- Body of the carriage that lifts a welding boom on a column. Datum: its centre, u along the boom, v up, in mm.
- Column and boom rails run 50 from either face.
- Roller shafts, 45 across, each up to 40 kN at 68.5 from the plate: (±348.5, ±463.5) and (±440, ±264).
- Back-roller posts, two M12 each, 30 apart along the rail: (±308.7, ±325), (±320, ±224.3).
- Boom drive: 45 spigot at (420, -18.8), four M10 on a 106 square.
- Fall catch: 16 mm pins at (±35.4, -285) and (±35.4, -375) slide 28 up; buffer blocks at (±127, -280.6), three M16 44 apart and 45 kN each; 32 sleeve at (0, -310); M18 switch at (0, -350).
- M8 pairs, 20 to 22 apart: (-320, -15), (-431, -32), (431, -80).
- Switches on the side edges, a cable bracket on top.
- Fitters must reach chain joints at (±160, -90).
- 60 a year.

One flat plate holds every guide in a fixed relation, so the roller seats, drive seat and catch slots can be milled in one set-up. A welded frame would need the same machining after it had warped.

The outline, 1,040 x 1,080 mm, leaves 80 mm from the boom rollers' centres to the side edges and 76 mm above the column rollers. The corners are clipped by 130 mm, where nothing mounts.

Thickness follows from the roller shafts. Each bends the plate about its middle, 15.9 mm below the face, with 40 kN x 84.4 mm = 3.4 kN m. On a 160 mm strip less the 45 mm hole, 31.75 mm gives about 175 MPa, and the direct pull adds 11 MPa, which S355 carries.

A 420 x 380 mm window opens on the chain joints before the boom is laid in, and takes off 40 kg. The drive's screws are countersunk on the boom side. The catch's pins run in upright slots 16.5 mm wide. Bracket and switches use threads in the plate's edges. The profile is plasma cut and its outer edges are broken by 0.5 mm. So are the window's, as fitters reach through it and a sharp plasma-cut edge would cut their hands.

The model, in CadQuery:

```python
"""Carriage plate. z = 0 is the face toward the boom."""

import cadquery as cq

PITCH = {4: 0.7, 5: 0.8, 6: 1, 8: 1.25, 10: 1.5, 12: 1.75, 16: 2, 20: 2.5, 24: 3}
CLEAR = {4: 4.5, 5: 5.5, 6: 6.6, 8: 9, 10: 11, 12: 13.5, 16: 17.5, 20: 22}
SUNK_HEAD = 2.24  # ISO 10642, times the thread's diameter
EDGE_BREAK = 0.5  # ground off the plate's outline and window, where a hand meets them
BOOM_RAIL_BAR = 31.75
RAIL_STOCK = 0.5
RAIL_X = 293.5
CARRIAGE_W = 1040
CARRIAGE_H = 1080
CARRIAGE_T = 31.75
CARRIAGE_CLIP = 130
WINDOW_W, WINDOW_H, WINDOW_R = 420, 380, 30
ROLLER_D = 110
ECCENTRIC = 1.5
SHAFT_SEAT_D = 45
COLUMN_ROLLER_V, BOOM_ROLLER_U = 462, 440
POST_T = 25.4
POST_GAP = 2.5
POST_SCREWS = 30
COLUMN_POST_V = 325
BOOM_POST_U = 320
LIMIT_ARM_U = -320
LIMIT_ARM_V = -15
LIMIT_ARM_SCREWS = 20
SWITCH_SCREWS = 40
PAWL_V = -250
PAWL_T = 38.1
SUPPORT_T = 31.75
SUPPORT_DROP = 146
SUPPORT_SCREWS = (35, 125)
SUPPORT_X = (PAWL_T + SUPPORT_T) / 2 + 0.5
CRADLE_STROKE = 28
CRADLE_SLOT = 16.5
CRADLE_SHOULDER = (16, 35)
CUSHION = (130, 50, 90)
CUSHION_X = 127
ABUTMENT_BAR, ABUTMENT_SCREWS = (136, 57.15, 50.8), (-44, 0, 44)
ABUTMENT_V = PAWL_V - SUPPORT_DROP + CUSHION[2] + ABUTMENT_BAR[2] / 2
SLEEVE_DROP = 60
SLEEVE_D = 32
PAWL_SWITCH = 18
PAWL_SWITCH_DROP = 100
BOOM_H = 355.6
BOOM_RAIL_H = BOOM_RAIL_BAR - RAIL_STOCK
BOOM_RAIL_V = BOOM_H / 2 + BOOM_RAIL_H
BOOM_MODULE = 3
BOOM_TEETH = 20
RACK_BAR, RACK_TOP = 31.75, 40
RACK_V = RACK_TOP - RACK_BAR + BOOM_MODULE  # pitch line
PINION_U = 420
PINION_V = RACK_V - BOOM_MODULE * BOOM_TEETH / 2
BOOM_DRIVE_SCREWS = 106
BOOM_DRIVE_SPIGOT = 45
LUG_U = 470
LUG_SCREWS = (28, 50)
DOG_V = -32
PEG_V = -80
BRACKET_SCREW_U = (325, 373)
SIDES = (-1, 1)


def grid(width, height):
    return [(sx * width / 2, sy * height / 2) for sx in SIDES for sy in SIDES]


def tapped(places, size, depth):
    """Blind threads, drilled two pitches deeper than they are tapped."""
    return places.cboreHole(tap_drill(size), size, depth, depth + 2 * PITCH[size])


def tap_drill(size):
    return round(size - PITCH[size] + 0.01, 1)


ROLLER_SEATS = [(su * (RAIL_X + ROLLER_D / 2), sv * (COLUMN_ROLLER_V + ECCENTRIC)) for su in SIDES for sv in SIDES] + grid(2 * BOOM_ROLLER_U, 2 * BOOM_RAIL_V + ROLLER_D)
COLUMN_POSTS = grid(2 * (RAIL_X + POST_GAP) + POST_T, 2 * COLUMN_POST_V)
BOOM_POSTS = grid(2 * BOOM_POST_U, 2 * (BOOM_RAIL_V + POST_GAP) + POST_T)
POST_HOLES = [(u, v + s * POST_SCREWS / 2) for u, v in COLUMN_POSTS for s in SIDES] + [(u + s * POST_SCREWS / 2, v) for u, v in BOOM_POSTS for s in SIDES]
SUPPORT_HOLES = [(s * SUPPORT_X, PAWL_V - drop) for s in SIDES for drop in SUPPORT_SCREWS]
ABUTMENT_HOLES = [(s * CUSHION_X + u, ABUTMENT_V) for s in SIDES for u in ABUTMENT_SCREWS]
BOOM_DRIVE_HOLES = [(PINION_U + u, PINION_V + v) for u, v in grid(BOOM_DRIVE_SCREWS, BOOM_DRIVE_SCREWS)]
LIMIT_ARM_HOLES = [(LIMIT_ARM_U + s * LIMIT_ARM_SCREWS / 2, LIMIT_ARM_V) for s in SIDES]
BOOM_STOPS = ((-1, DOG_V), (1, PEG_V))
LUG_HOLES = [(s * (LUG_U - back), v) for s, v in BOOM_STOPS for back in LUG_SCREWS]

window = (
    cq.Workplane("XY")
    .box(WINDOW_W, WINDOW_H, CARRIAGE_T, centered=(True, True, False))
    .edges("|Z")
    .fillet(WINDOW_R)
)
plate = (
    cq.Workplane("XY")
    .box(CARRIAGE_W, CARRIAGE_H, CARRIAGE_T, centered=(True, True, False))
    .edges("|Z")
    .chamfer(CARRIAGE_CLIP)
    .cut(window)
    .faces("|Z")
    .edges()
    .chamfer(EDGE_BREAK)  # outline and window, on both faces
)

plate = (
    plate.copyWorkplane(cq.Workplane("XY", origin=(0, 0, CARRIAGE_T)))
    .pushPoints(ROLLER_SEATS)
    .hole(SHAFT_SEAT_D)
    .pushPoints([(PINION_U, PINION_V)])
    .hole(BOOM_DRIVE_SPIGOT)
    .pushPoints(POST_HOLES)
    .hole(CLEAR[12])
    .pushPoints(ABUTMENT_HOLES)
    .hole(CLEAR[16])
    .pushPoints(LIMIT_ARM_HOLES)
    .hole(CLEAR[8])
    .pushPoints([(0, PAWL_V - SLEEVE_DROP)])
    .hole(SLEEVE_D)
    .pushPoints([(0, PAWL_V - PAWL_SWITCH_DROP)])
    .hole(PAWL_SWITCH)
    .pushPoints([(u, v + CRADLE_STROKE / 2) for u, v in SUPPORT_HOLES])
    .slot2D(CRADLE_STROKE + CRADLE_SHOULDER[0], CRADLE_SLOT, 90)
    .cutThruAll()
)

# from the boom's side, where y runs downward
boom_face = cq.Plane(origin=(0, 0, 0), xDir=(1, 0, 0), normal=(0, 0, -1))
plate = (
    plate.copyWorkplane(cq.Workplane(boom_face))
    .pushPoints([(u, -v) for u, v in BOOM_DRIVE_HOLES])
    .cskHole(CLEAR[10], SUNK_HEAD * 10, 90)
    .pushPoints([(u, -v) for u, v in LUG_HOLES])
    .cboreHole(tap_drill(8), 8, 17)
)

for s, v in BOOM_STOPS:
    side = cq.Plane(origin=(s * CARRIAGE_W / 2, v, CARRIAGE_T / 2), xDir=(0, 1, 0), normal=(s, 0, 0))
    screws = [(k * SWITCH_SCREWS / 2, 0) for k in SIDES]
    plate = tapped(plate.copyWorkplane(cq.Workplane(side)).pushPoints(screws), 5, 12)

top_edge = cq.Plane(origin=(0, CARRIAGE_H / 2, CARRIAGE_T / 2), xDir=(1, 0, 0), normal=(0, 1, 0))
plate = tapped(plate.copyWorkplane(cq.Workplane(top_edge)).pushPoints([(u, 0) for u in BRACKET_SCREW_U]), 10, 20)

result = plate
```
